- Job: carries the hinges of two sprung drive-wheel arms under the base plate of an indoor robot of about 50 kg.
- Datum: the centre of the plate's flat underside. The plate is 6.35 mm steel, and screws can be reached from above.
- Hinge pins: two, 10 mm in diameter, running fore and aft, 26 mm to each side and 14 mm below the plate.
- Each arm's two cheeks stand 84.6 mm apart inside, centred on the datum. They must turn without rattling fore and aft.
- Motion: 4 degrees each way, many times a day, with no regular greasing.
- Load on each pin: up to 400 N down, 115 N fore or aft, 17 N m of twist about the upright axis and 31 N m about the crosswise axis.
- Room: 100 mm across and 34 mm down.
- Dust and hair from the floor.
- 50 a year.

Both hinges must stay parallel, so one block holds both. It is milled from 6061-T6 plate, 80 x 82 x 25 mm.

Each 12 mm bore takes a flanged bronze bush at either end, which runs without greasing. The bores are reamed through from one end, so the bushes line up. With two 1 mm flanges the 82 mm length becomes 84 mm, which leaves 0.3 mm at each cheek.

The bushes' middles are 70 mm apart. The twists give 17 / 0.07 = 243 N sideways and 31 / 0.07 = 443 N up or down on each; with half of the 400 N this makes about 690 N, or 5.7 MPa on 10 x 12 mm.

The bores keep 8 mm of metal above and 5 mm below. Four M5 threads, 12 mm deep, sit between them, 60 mm apart fore and aft. They share 800 N, and if the 31 N m of both arms add up, each sees 200 + 62 / 0.06 / 2 = 717 N, little for an M5 screw. Two 4 mm dowels set the block square to the plate, so that both wheels run straight.

The part in FreeCAD (millimetres):

```python
"""Pivot block."""

import math

import FreeCAD as App
import Part
from FreeCAD import Vector

FIT = 0.02  # press of a dowel
CASTER_H = 64
BLOCK_THREAD = 12
DOWEL_SUNK = 6
PIVOT_X = 26
PIVOT_Z = 50
BLOCK_W, BLOCK_L, BLOCK_H, BLOCK_PITCH, BLOCK_DOWELS = 80, 82, 25, (18, 60), (0, 30)
BUSH_D = 12
DOWEL_D = 4
LEAD_IN = 0.5

DOWN = Vector(0, 0, -1)
FORWARD = Vector(0, -1, 0)


def grid(across, along, x=0, y=0):
    """The corners of a hole pattern about x, y."""
    return sorted({(x + i * across / 2, y + j * along / 2) for i in (-1, 1) for j in (-1, 1)})


def bore(place, diameter, depth, way=DOWN):
    """A round cutter that goes into the work from the place."""
    return Part.makeCylinder(diameter / 2, depth, place, way)


def drilled(place, diameter, depth):
    """A blind hole that ends in the drill's point."""
    point = diameter / 2 * math.tan(math.radians(31))
    tip = Part.makeCone(diameter / 2, 0, point, place + Vector(0, 0, -depth), DOWN)
    return bore(place, diameter, depth).fuse(tip)


PITCH = {3: 0.5, 4: 0.7, 5: 0.8, 6: 1}
TAP_DRILL = {3: 2.5, 4: 3.3, 5: 4.2, 6: 5}


def tapped(place, size, depth):
    """A blind thread, and the core hole that runs on under it."""
    return bore(place, size, depth).fuse(drilled(place, TAP_DRILL[size], depth + 3 * PITCH[size]))


PIVOT_DOWN = CASTER_H - PIVOT_Z

block = Part.makeBox(BLOCK_W, BLOCK_L, BLOCK_H, Vector(-BLOCK_W / 2, -BLOCK_L / 2, -BLOCK_H))
for x, _ in grid(2 * PIVOT_X, 0):
    block = block.cut(bore(Vector(x, BLOCK_L / 2, -PIVOT_DOWN), BUSH_D, BLOCK_L, FORWARD))
block = block.makeChamfer(LEAD_IN, [e for e in block.Edges if isinstance(e.Curve, Part.Circle)])
for x, y in grid(*BLOCK_PITCH):
    block = block.cut(tapped(Vector(x, y, 0), 5, BLOCK_THREAD))
for x, y in grid(*BLOCK_DOWELS):
    block = block.cut(drilled(Vector(x, y, 0), DOWEL_D - FIT, DOWEL_SUNK + 2))

result = block.removeSplitter()
Part.show(result)
```
